Design the outer side wall of the box girder on the power-feed side of a 20 t rail cart; 30 a year. Positions are along the cart from its middle, then up from the wheel flanges' lowest point. Axles lie at ±750, 180 mm up. At each, a bearing seat ring of 210 mm diameter, cut flat 44 mm below the axle, is welded in and brings up to 52 kN; bearing housings enter from below through a 154 mm mouth. The deck's underside is at 438 and the end plates' inner faces are at ±1,230, reaching down to 260. The girder's underside is at 105. A 27 mm conduit crosses at (1010, 292). The cable chain's bracket takes four M8 bolts, 80 x 40 mm apart, about (930, 237). A 12 mm brake-release rod, rising outward at 18 degrees, crosses at (-142, 323); it swings 85 mm toward the positive end, must stop there, and wanders 13 mm up and down.

One laser-cut S355 plate, 12 mm thick, carries every opening, so their positions come from one cutting program. It is 2,460 mm long and 333 mm deep. The lower edge sweeps up to the end plates, with a radius of 100 mm at each knee.

The ring openings are cut 0.5 mm larger round their arcs and run out through the lower edge, so a wheel set can enter from below. Above each, 152 mm of web remains.

The rod's slot is about 102 x 45 mm. The sloping rod takes up 16.5 mm of the height within the plate, which leaves 14 mm above and below for its wandering. The slot's front end is the rod's stop.

The four bracket holes are tapped M8 directly: the bolts engage over 10 mm, 1.25 diameters, so no nuts are needed behind it.

The part in CadQuery (millimetres):

```python
"""Bracket web."""

import math
import cadquery as cq

DECK_L = 2500
DECK_T = 12
DECK_Z = 450
DECK_LIP = 10  # the deck plate overhangs the edge members
PLATE = 10
UNDER_Z = DECK_Z - DECK_T
END_X = DECK_L / 2 - DECK_LIP - PLATE  # inner face of the end plates
GIRDER_Y, GIRDER_W, GIRDER_Z, WEB_T = 750, 230, 105, 12
OUTER_Y = GIRDER_Y + GIRDER_W / 2
KNEE_X, KNEE_R, NOSE_Z = 990, 100, 260  # the girders' upswept ends
AXLE_X = 750
FLANGE_D = 360
AXLE_Z = FLANGE_D / 2
COVER_D = 210
SEAT_RING_GAP = 0.5
SEAT_FOOT = 44
SEAT_MOUTH = 154
REDUCER_Y = -450
INPUT_X, INPUT_Z = 330, 10
RELEASE_Z, RELEASE_RISE, RELEASE_SWING = -278, 18, 11
ROD_D = 12
ROD_SLOT_W = 45  # the rod stays free while it rises and falls with the motor, which rocks on the torque arm's bush and has play in its bolts
ROD_SLOT_BACK = 11  # from the rod at rest to the slots' rear ends, which catch it if it is pushed the wrong way
BRACKET_X = 930
BRACKET_Z = 237
FOOT_HOLES = [(i * 40, j * 20) for i in (-1, 1) for j in (-1, 1)]
CONDUIT_D = 27
CONDUIT_X = 1010
CONDUIT_Z = 292


def seat_ring(gap=0):
    """A seat ring from outside: round like the cover, and cut off below."""
    below = cq.Workplane("XY").center(0, -SEAT_FOOT - COVER_D / 2).rect(COVER_D, COVER_D).extrude(WEB_T)
    return cq.Workplane("XY").circle(COVER_D / 2 + gap).extrude(WEB_T).cut(below)


def seat_cutout():  # the wheels come in from below
    mouth = cq.Workplane("XY").center(0, -AXLE_Z / 2).rect(SEAT_MOUTH, AXLE_Z).extrude(WEB_T)
    return seat_ring(SEAT_RING_GAP).union(mouth)


def make_girder_web():
    cutout = seat_cutout()
    return (
        cq.Workplane("XY")
        .polyline([(-KNEE_X, GIRDER_Z), (KNEE_X, GIRDER_Z), (END_X, NOSE_Z), (END_X, UNDER_Z), (-END_X, UNDER_Z), (-END_X, NOSE_Z)])
        .close()
        .extrude(WEB_T)
        .edges("|Z")
        .edges("<Y")
        .fillet(KNEE_R)
        .cut(cutout.translate((-AXLE_X, AXLE_Z, 0)))
        .cut(cutout.translate((AXLE_X, AXLE_Z, 0)))
    )


def near_web(y):
    """A web of the chain side, so far from the centre line. The outer web's slot ends the release rod's swing"""
    rise, swing = math.radians(RELEASE_RISE), math.radians(RELEASE_SWING)
    slant = math.atan(math.tan(swing) / math.cos(rise))
    stroke = (OUTER_Y + REDUCER_Y) * math.tan(slant) + ROD_D / 2 / math.cos(slant)
    slot_l = stroke + ROD_SLOT_BACK
    slot_x = INPUT_X - AXLE_X - RELEASE_Z - ROD_SLOT_BACK
    slot_z = AXLE_Z + INPUT_Z + (y + REDUCER_Y) * math.tan(rise)
    slot = (
        cq.Workplane("XY")
        .center(slot_x + slot_l / 2, slot_z)
        .rect(slot_l, ROD_SLOT_W)
        .extrude(WEB_T)
        .edges("|Z")
        .fillet(WEB_T / 2)
    )
    conduit = cq.Workplane("XY").center(CONDUIT_X, CONDUIT_Z).circle(CONDUIT_D / 2 + 0.1).extrude(WEB_T)
    return make_girder_web().cut(conduit).cut(slot)


bolts = (
    cq.Workplane("XY")
    .center(BRACKET_X, BRACKET_Z)
    .pushPoints(FOOT_HOLES)
    .circle(4)  # M8
    .extrude(WEB_T)
)

result = near_web(OUTER_Y - WEB_T / 2).cut(bolts)
```
